Design the toothed disc that passes motor torque into a hinged plastic track. A second disc with the same teeth runs beside it, joined by spacers.

- Track: 10 mm pitch, hinge knuckles 3.8 mm across, tooth slots 3 mm wide. Fifteen pitches make one turn.
- The track wraps only 40° of the disc, and must not climb out under pull.
- Hub: 9.95 mm shank with a flat 4.25 mm from the axis, which drives this disc.
- Spacers: three, M3, at 10.5 mm radius and 120° apart, one of them in line with the hub's flat.
- Track pull up to 19 N, in both directions.
- Dry, dusty floors.
- 2,000 needed a year.

With so little wrap, one or two teeth carry the pull, so the tooth form matters most. Fifteen pitches of 10 mm put the knuckles on a radius of 24.05 mm. Each sits in a round seat of 2.05 mm radius, 0.15 mm larger than the knuckle. The flank leaves the seat at 15°. A link on the disc lies 12° off the tangent, so the flank is only 3° off square to the pull. Friction holds the knuckle down.

Between seats a tooth is about 5.9 mm wide. In 2 mm sheet the full 19 N on one tooth shears it at 1.6 MPa, so aluminium is strong enough, and 2 mm leaves 0.5 mm a side in the slot.

Laser cutting makes teeth, bore and holes in one pass without a die. The 10.2 mm bore has a flat at 4.4 mm to meet the hub's. Three curved windows save weight, with the spacer holes in line with the spokes.

The part in build123d (millimetres):

```python
"""Inner sprocket disc."""

import math
from build123d import *

SHEET = 2
M3_CLEAR = 3.4
PITCH = 10  # from pin to pin in a pulled track
SPOKES = 3
TEETH = 15
TOOTH_ANGLE = 360 / TEETH
PITCH_R = PITCH / (2 * math.sin(math.pi / TEETH))
SPROCKET_D = 53
TOOTH_SEAT_R = 2.05
TOOTH_FLANK = 15  # degrees between the foot of a flank and the middle of its gap: nearly square to the link, so that a pull lifts no knuckle
TOOTH_FLANK_R, TOOTH_FLANK_ARC = 8, 35  # radius, degrees: it clears the knuckle that swings in about the seat before
SPROCKET_WINDOW = (16, 5, 76)
SPROCKET_PILLAR_R = 10.5
INNER_DISC_BORE = 10.2
INNER_DISC_FLAT = 4.4  # from the axis


def disc_openings(window, pillar_r):
    """Three curved windows, and a screw hole in line with each spoke; one spoke lies on +Y."""
    radius, width, span = window
    with BuildSketch() as openings:
        with PolarLocations(0, SPOKES, start_angle=-90):
            SlotArc(Edge.make_circle(radius, start_angle=-span / 2, end_angle=span / 2), width)
        with PolarLocations(pillar_r, SPOKES, start_angle=90):
            Circle(M3_CLEAR / 2)
    return openings.sketch


def tooth_gap():
    """The seat of a knuckle, with round flanks that open toward +X."""
    toward = Vector(0, 1).rotate(Axis.Z, TOOTH_FLANK)
    foot, centre = toward * TOOTH_SEAT_R, toward * (TOOTH_SEAT_R + TOOTH_FLANK_R)
    tip = centre + (foot - centre).rotate(Axis.Z, TOOTH_FLANK_ARC)
    with BuildSketch() as gap:
        with BuildLine():
            ThreePointArc(foot, (-TOOTH_SEAT_R, 0), (foot.X, -foot.Y))
            RadiusArc(tip, foot, TOOTH_FLANK_R)
            Line(tip, (tip.X, -tip.Y))
            RadiusArc((foot.X, -foot.Y), (tip.X, -tip.Y), TOOTH_FLANK_R)
        make_face()
    return gap.sketch


def sprocket_plate(bore_d, flat=None):
    gap, openings = tooth_gap(), disc_openings(SPROCKET_WINDOW, SPROCKET_PILLAR_R)
    with BuildSketch() as bore:
        Circle(bore_d / 2)
        if flat:
            with Locations((0, flat)):
                Rectangle(bore_d, bore_d, align=(Align.CENTER, Align.MIN), mode=Mode.SUBTRACT)
    with BuildSketch() as plate:
        Circle(SPROCKET_D / 2)
        with PolarLocations(PITCH_R, TEETH, start_angle=90 + TOOTH_ANGLE / 2):
            add(gap, mode=Mode.SUBTRACT)
        add([openings, bore.sketch], mode=Mode.SUBTRACT)
    return plate.sketch


plate = sprocket_plate(INNER_DISC_BORE, INNER_DISC_FLAT)
with BuildPart() as disc:
    extrude(plate, SHEET)

result = disc.part
```
